- Cylinder and frame of an air actuator that turns a valve by a quarter turn.
- Datum: centre of the bore (x), with the pinion upright (z).
- Two 80 mm pistons; their outer faces reach x = ±74.5.
- Pinion: 40 mm journal with its foot at z = -51.5; top end at 73.5, to stand 20 mm above the body. Upper bushes 25 mm outside, from z = 40.5; the lower one's 29 mm flange hangs below.
- Underside: ISO 5211 F07, four M8 on 70 mm, recess 55 x 3. Top: M5 at 80 x 30.
- Side face y = -57: NAMUR, G1/4 at x = ±12, z = -21.5. One port feeds between the pistons, the other both end caps at y = -36.2, z = -25.9.
- Caps: four M6 on a 72 mm square.
- M8 stop bolts at x = ±16, z = 32, each taking 8 kN.
- 8 bar, outdoors; 5,000 a year.

Nearly everything here runs along the bore, so I extrude one section in 6063-T6, saw it to 150 mm and machine the rest. The bore is honed and the body hard anodised for wear and weather.

The section includes a 4 mm duct beside the bore, with 2.5 mm of wall between. It feeds both caps from one port, without deep drilling. The other port breaks straight into the bore through a 4 mm hole.

The thinnest plain wall round the bore is 5 mm, where 8 bar gives 0.8 x 40 / 5 = 6.4 MPa. Walls are set by threads instead. The stop bolts enter high on the side, where the round bore curves away and leaves at least 14 mm of full thread. Their mouths have 11 mm recesses for sealing rings.

Top and bottom ribs put the faces at z = 53.5 and -54.5, to suit the pinion.

The model, in CadQuery:

```python
"""Actuator body."""

from math import radians, sqrt, tan
import cadquery as cq

PITCH = {3: 0.5, 4: 0.7, 5: 0.8, 6: 1, 8: 1.25, 12: 1.75, 13.16: 1.337, 24: 1.5, 26.44: 1.814}
TAP_DRILL = {3: 2.5, 4: 3.3, 5: 4.2, 6: 5, 8: 6.8, 13.16: 11.8, 26.44: 24.5}
G14, G34 = 13.16, 26.44  # ISO 228 pipe threads G1/4 and G3/4
POINT = 140  # drill point
TAPPED = {"cap": (6, 14), "pad": (8, 14.5), "top": (5, 9.2), "air": (5, 8), "port": (G14, 12.5), "pinion": (6, 12), "plinth": (6, 10.5),
          "post": (3, 9), "earth": (4, 7), "entry": (G34, 17), "dome": (4, 8.5)}  # thread and its depth
EDGE_BREAK = 0.3  # on cut edges that a hand meets
F07 = 70
REGISTER_D = 55
REGISTER_H = 3
BORE, ACT_L, ACT_BASE, ACT_TOP, SIDE, SHOULDER, AIR_FACE = 80, 150, -54.5, 53.5, 45, 44, -57
SECTION = [(-35, ACT_BASE, 1), (35, ACT_BASE, 1), (35, -SHOULDER, 2), (SIDE, -SHOULDER, 4), (SIDE, SHOULDER, 4),
           (23, SHOULDER, 4), (23, ACT_TOP, 2.5), (-23, ACT_TOP, 2.5), (-23, SHOULDER, 4), (-SIDE, SHOULDER, 2.5),
           (-SIDE, 1.5, 4), (AIR_FACE, 1.5, 2), (AIR_FACE, -SHOULDER, 2), (-35, -SHOULDER, 2)]  # y, z, corner radius
AIR_X, AIR_Z = 12, -21.5  # NAMUR pad, VDI/VDE 3845
AIR_PORTS = [(-AIR_X, AIR_Z), (AIR_X, AIR_Z)]
AIR_SCREWS = [(-AIR_X, AIR_Z + 16), (0, AIR_Z + 16), (0, AIR_Z - 16), (AIR_X, AIR_Z - 16)]
AIR_DRILLINGS = [(-AIR_X, AIR_Z + 3.5, 4, 24), (AIR_X, AIR_Z - 3.5, 4.5, 20.5)]  # x, z, diameter, depth
DUCT, DUCT_D = (-36.2, -25.9), 4  # leads port B to both caps
TOP_HOLES = (80, 30)  # VDI/VDE 3845, with a shaft 20 high and a slot 4 x 4
CAP_SCREWS = 72
PINION_FOOT = ACT_BASE + REGISTER_H
LOW_D = 40
ROOF_Z = 40.5
ROOF_D = 30
BUSH_D = 25
BUSH_LEAD = (0.55, 0.95)
STOP_X = 16
STOP_Z = 32
STOP_SEAL_D = 11
STOP_SEAL_H = 1.7


def turned(points):
    """Revolves (radius, place along the axis) points."""
    return cq.Workplane("XZ").polyline(points).close().revolve(360, (0, 0, 0), (0, 1, 0))


def drill_depth(d, depth):
    return depth + 2 * PITCH[d]


def drilled(places, d, depth, way="YX", tapped=False):
    """Holes that end in a drill's point; a tapped one is drilled deeper than its thread."""
    r, end = (TAP_DRILL[d] / 2, drill_depth(d, depth)) if tapped else (d / 2, depth)
    points = [(0, 0), (d / 2, 0), (d / 2, depth)]
    if tapped:
        points += [(r, depth), (r, end)]
    points.append((0, end + r / tan(radians(POINT / 2))))
    hole = turned(points).val()
    return cq.Compound.makeCompound([hole.moved(cq.Plane.named(way, p).location) for p in places])


def grid(dx, dy):
    return [(i * dx / 2, j * dy / 2) for i, j in ((-1, -1), (1, -1), (1, 1), (-1, 1))]


def bolt_circle(d):
    return grid(d / sqrt(2), d / sqrt(2))


def at(points, z):
    return [(x, y, z) for x, y in points]


inward = "ZX"  # the plane that faces +y

body = (
    cq.Workplane("YZ", origin=(-ACT_L / 2, 0, 0))
    .polyline([c[:2] for c in SECTION])
    .close()
    .extrude(ACT_L)
)
for y, z, r in SECTION:
    body = body.edges(cq.selectors.NearestToPointSelector((0, y, z))).fillet(r)
body = body.faces("|X").edges().chamfer(EDGE_BREAK)

body = body.cut(cq.Workplane("YZ").circle(BORE / 2).extrude(ACT_L, both=True))
body = body.edges(cq.selectors.RadiusNthSelector(-1)).chamfer(0.5)
body = body.cut(cq.Workplane("YZ").center(*DUCT).circle(DUCT_D / 2).extrude(ACT_L, both=True))

body = body.cut(turned([
    (0, ACT_BASE), (REGISTER_D / 2, ACT_BASE), (REGISTER_D / 2, PINION_FOOT), (LOW_D / 2 + 0.5, PINION_FOOT),
    (LOW_D / 2, PINION_FOOT + 0.5), (LOW_D / 2, 0), (ROOF_D / 2, 0), (ROOF_D / 2, ROOF_Z), (BUSH_D / 2, ROOF_Z),
    (BUSH_D / 2, ACT_TOP - BUSH_LEAD[1]), (BUSH_D / 2 + BUSH_LEAD[0], ACT_TOP), (0, ACT_TOP)]))

for x, way in ((ACT_L / 2, "ZY"), (-ACT_L / 2, "YZ")):
    body = body.cut(drilled([(x, y, z) for y, z in grid(CAP_SCREWS, CAP_SCREWS)], *TAPPED["cap"], way, tapped=True))
body = body.cut(drilled(at(bolt_circle(F07), ACT_BASE), *TAPPED["pad"], "XY", tapped=True))
body = body.cut(drilled(at(grid(*TOP_HOLES), ACT_TOP), *TAPPED["top"], tapped=True))

for places, (d, depth) in ((AIR_SCREWS, TAPPED["air"]), (AIR_PORTS, TAPPED["port"])):
    body = body.cut(drilled([(x, AIR_FACE, z) for x, z in places], d, depth, inward, tapped=True))
    leads = [
        cq.Solid.makeCone(d / 2 + EDGE_BREAK, d / 2, EDGE_BREAK, cq.Vector(x, AIR_FACE, z), cq.Vector(0, 1, 0))
        for x, z in places
    ]
    body = body.cut(cq.Compound.makeCompound(leads))
for x, z, d, depth in AIR_DRILLINGS:
    body = body.cut(drilled([(x, AIR_FACE, z)], d, depth, inward))

body = (
    body.copyWorkplane(cq.Workplane("XZ", origin=(0, -SIDE, 0)))
    .pushPoints([(-STOP_X, STOP_Z), (STOP_X, STOP_Z)])
    .cboreHole(8, STOP_SEAL_D, STOP_SEAL_H, 30)
)

result = body
```
